Two short pivots carry the hand lever of a garlic press, one on each side. Nothing may cross the chamber between them.

Measured inward from the outer face of the lever's cheek:

- 0 to 1.5 mm: cheek, with a 5.5 mm hole. The pivot is fixed here.
- 1.5 to 1.8 mm: running gap.
- 1.8 to 4.3 mm: frame plate, with a 7 mm hole. The pivot turns here through 98°.
- 4.5 mm: flank of a moving shoe, which must not be touched.

Each pivot takes 710 N across its axis. It is put in from the chamber side and closed from outside, where hands touch it. It sees food and dishwashers. Need: 200,000 a year.

Closing a plain rivet would squeeze the cheek onto the plate and lock the lever. This one has a shoulder that seats on the cheek's inner face, so riveting clamps only the cheek.

It is cold formed from stainless steel 304 wire. The 5.5 mm tail fills the cheek and is formed outside into a low dome, 8 mm across and 1.2 mm high.

The journal is 6.9 mm, for 0.1 mm of play, and 2.5 mm long. It ends 4 mm in, 0.5 mm short of the shoe, and still bears on 2.2 mm of plate: 710 / (6.9 × 2.2) = 47 MPa. In the tail, shear is 30 MPa and bending at the shoulder about 60 MPa.

CAD program (CadQuery, mm):

```python
"""Pivot rivet."""

import cadquery as cq

PLAY = 0.1
PIVOT_HEAD_D = 8
HEAD_H, HEAD_CROWN, HEAD_RIM_R = 1.2, 0.3, 0.8
PIVOT_D, PIVOT_TAIL_D = 7, 5.5
PLATE_T = 2.5
LEVER_T = 1.5


def rivet_head(d):
    rim = (d / 2, HEAD_H - HEAD_CROWN)
    crown = (d / 5, HEAD_H)
    profile = (
        cq.Sketch()
        .polygon([(0, 0), (d / 2, 0), rim, crown, (0, HEAD_H), (0, 0)])
        .vertices(cq.selectors.NearestToPointSelector((*rim, 0)))
        .fillet(HEAD_RIM_R)
        .reset()
        .vertices(cq.selectors.NearestToPointSelector((*crown, 0)))
        .fillet(d)
        .reset()
    )
    return cq.Workplane("XZ").placeSketch(profile).revolve(360, (0, 0, 0), (0, 1, 0))


tail = cq.Workplane("XY").circle(PIVOT_TAIL_D / 2).extrude(-LEVER_T)
pivot = (
    cq.Workplane("XY", origin=(0, 0, -LEVER_T))
    .circle((PIVOT_D - PLAY) / 2)
    .extrude(-PLATE_T)
)

result = rivet_head(PIVOT_HEAD_D).union(tail).union(pivot)
```
